Spray from the front axle must not enter the body through the gap between an aluminium shelf and a plastic tub. Design the seal for one long side of that opening; 80 a year.

Datum: the opening's rear corner at the shelf's underside; forward and down are positive. The tub's cut is rounded there with a 12 mm radius, and the datum is where its two edges would meet. From the radius on, the tub's cut edge runs straight forward, 119 mm from the vehicle's middle. It is 3.5 to 4.75 mm thick. Its lower face lies about 15 mm below the shelf at the corner, about 8 mm below at 60 mm forward, and about 5 mm below from 100 mm forward. Seal at least 215 mm of it.

The tub is pushed up from below after the seal is in place. Its edge may stray a few millimetres sideways. A cross seal meets the inner side at the corner, over the 15 mm from 5 mm behind it to 10 mm ahead. Expect −30 to +40 °C and no load.

A trimmed plastic edge wanders, so the seal has to be thick and soft. I use a 15 mm strip of closed-cell foam, glued to the shelf's underside. The tub's edge bites 5 mm into its side. That third of the thickness leaves contact even if the edge sits a few millimetres out. In the rounded corner the edge bites deeper, 8.5 mm halfway round, so the foam must be soft enough to give there.

Glue only the inner half of the strip's top. Toward the front the tub ends up within 2 mm of the shelf and would crush foam that is glued above its edge. Press the free outer half inward as the tub comes up. Press the rear end forward too: its last 5 mm lie above the tub across the strip's full width.

The strip is 226 mm long and starts 5 mm behind the corner, which gives the cross seal a full 15 mm face to meet. It hangs 27 mm down at the corner and tapers to 15 mm, following the tub as it rises. It reaches 10 mm or more below the edge all along.

It is a flat outline cut by laser from sheet, so it needs no die. One shape serves both sides.

The part in CadQuery (millimetres):

```python
"""Well seal. x runs forward and y up; the brief's datum, the corner at the shelf's underside, is at (804, 451). z runs through the strip's thickness."""

import cadquery as cq

SHELF_Z = 451
FOAM_T, FOAM_BITE = 15, 5
WELL_Y = 804 - FOAM_BITE + FOAM_T

flat = [(WELL_Y - FOAM_T, SHELF_Z), (WELL_Y - FOAM_T, 424), (910, 436), (1025, 436), (1025, SHELF_Z)]
thickness = FOAM_T

result = cq.Workplane("XY").polyline(flat).close().extrude(thickness)
```
